The battery of an outdoor robot sits in a welded box of 5052 aluminium. Floor and two end walls are one folded piece; the two long sides are still open. Design the wall that closes one.

- Datum: underside of the floor, at the box's centre. The floor is 3 mm thick and runs on outward past the wall.
- The end walls' outer faces are at x = ±271.5 mm. Their free edges are at y = ±212 mm.
- The bends between floor and end walls have an inside radius of 4 mm. The flat floor ends where they begin, at x = ±264.5 mm, and does so beyond the end walls' free edges too.
- A flat rim, joined on afterwards, has its underside at z = 196 mm.
- The battery modules reach out to y = ±204 mm.
- The box holds about 50 kg, sees 3 g jolts, and must stay tight in 300 mm of water.
- 200 a year.

A flat plate is enough: 543 × 193 × 3 mm, laser cut from the same 5052-H32 as the box, so it welds to it without trouble.

The plate lies against the free edges of the end walls and reaches to their outer faces. Its inner face is then at 212 mm, 8 mm clear of the modules, and both corner seams can be welded from outside. It stands on the floor and ends under the rim, which gives straight seams except at the two lower corners. There the floor bends up and the plate's last 7 mm overhang it, so the foot seam must run on round the end of the bend to meet the corner seam, or the box leaks. I put no holes in it, so nothing but weld has to keep water out.

The wall also stiffens the floor. On edge its section modulus is 3 × 193²/6 = 18,600 mm³. Half of 50 kg at 3 g is 740 N; even at the middle of a 543 mm span that is only 100 N m, or about 5 MPa.

The part in build123d (millimetres):

```python
"""Battery side, drawn lying flat: x runs along the wall, y is the height above the floor's underside, and z points out of the box from the wall's inner face."""

from build123d import *

BATTERY = (270, 215, 196)
BATTERY_T = 3


def block(xs, ys, zs, mode=Mode.ADD, r=0, on=Plane.XY):
    """A box between two x, y and z values, with upright corners of radius r."""
    (x0, x1), (y0, y1), (z0, z1) = sorted(xs), sorted(ys), sorted(zs)
    prism([(x0, y0), (x1, y0), (x1, y1), (x0, y1)], z0, z1, mode, r, on)


def prism(points, z0, z1, mode=Mode.ADD, r=0, on=Plane.XY):
    """A polygon with rounded corners, extruded from z0 to z1."""
    with BuildSketch(on.offset(z0)) as shape:
        Polygon(*points, align=None)
        if r:
            fillet(shape.vertices(), r)
    extrude(shape.sketch, amount=z1 - z0, dir=on.z_dir, mode=mode)


long, wide, high = BATTERY
with BuildPart() as side:
    block((-long - BATTERY_T / 2, long + BATTERY_T / 2), (BATTERY_T, high), (0, BATTERY_T))

result = side.part
```
